Three swinging blades need a carrier that spins at 2,800 rpm under a lawn mower. It bolts from below to a hub: a 14 mm pilot and a flange 40 mm across, whose lower face is the datum, with three M4 threads on a 30 mm circle. The blades pivot 82 mm from the axis on M4 shoulder screws that reach 6 mm in from a face 4.8 mm below the datum; they cut 6 mm below it, and reach 22.5 mm past their pivots. Each pulls outward with 23 N, far more when it strikes something, and the screws are changed often. A guard leaves 13 mm above the datum and 107 mm round the axis. Wet grass and stones are normal; we build 50,000 a year.

Glass-filled nylon is light and tough against stones. At the rim, spinning stresses it by only 1,360 × 27.9² = 1.1 MPa. Moulding gives plate, ribs and bosses in one piece.

I make it 190 mm across, so each blade stands almost 10 mm past the rim to cut and can fold back under the plate when it hits a stone. The 3 mm plate is dished: its middle lies against the hub's flange, and from 48 mm outward its underside is at the blade screws' level. The heads of the hub screws sit in the dish and end above the cutting plane.

A rim 7 mm high and six ribs stiffen the plate, and the ribs run between the pivots. At each pivot a boss has a 5 mm hole for a brass M4 insert, because threads in nylon would wear out with frequent blade changes.

The model, in CadQuery:

```python
"""Disc, about its axis. z points up; the lower face of the hub's flange, the datum, is at z = 66."""

import math
import cadquery as cq

MID = 3  # thickness of the plate
DRAFT = 1  # degrees
CLEAR = {2.9: 3.2, 3.5: 3.9, 4: 4.5, 4.2: 4.6, 4.8: 5.2}
BLADES = 3
PIVOT_R = 82
DISC_R, DISC_Z, HUB_Z, HUB_R, HUB_BOLT_R = 95, 61.2, (63, 66, 73, 81), (7, 20, 10), 15

low, centre, bore = DISC_Z, HUB_Z[1] - MID, HUB_R[0] + 0.1

# plate and rim
part = (
    cq.Workplane("XZ")
    .polyline([
        (bore, centre), (30, centre), (48, low), (DISC_R, low),
        (DISC_R - 0.15, low + 7), (DISC_R - 2.4, low + 7), (DISC_R - 2.55, low + MID),
        (48, low + MID), (30, HUB_Z[1]), (bore, HUB_Z[1]),
    ])
    .close()
    .revolve(360, (0, 0), (0, 1))
)

# ribs
x0, x1 = 36, DISC_R - 1
rib = (
    cq.Workplane("XY", origin=((x0 + x1) / 2, 0, low + 2))
    .placeSketch(cq.Sketch().rect(x1 - x0, 2).vertices().fillet(0.7))
    .extrude(4.5, taper=DRAFT)
)
for k in range(6):
    part = part.union(rib.rotate((0, 0, 0), (0, 0, 1), 15 + 60 * k))

# pivot bosses, 10 across at the tip
boss_height = 9.5 - MID
bosses = (
    cq.Workplane("XY", origin=(0, 0, low + MID))
    .polarArray(PIVOT_R, 105, 360, BLADES)
    .circle(10 / 2 + boss_height * math.tan(math.radians(DRAFT)))
    .extrude(boss_height, taper=DRAFT)
)
part = part.union(bosses)

# blind pivot holes from below, and the hub's bolt holes
pivot_holes = (
    cq.Workplane("XY", origin=(0, 0, low))
    .polarArray(PIVOT_R, 105, 360, BLADES)
    .circle(5 / 2)
    .extrude(7.4)
)
bolt_holes = (
    cq.Workplane("XY", origin=(0, 0, centre))
    .polarArray(HUB_BOLT_R, 60, 360, 3)
    .circle(CLEAR[4] / 2)
    .extrude(MID)
)

result = part.cut(pivot_holes).cut(bolt_holes)
```
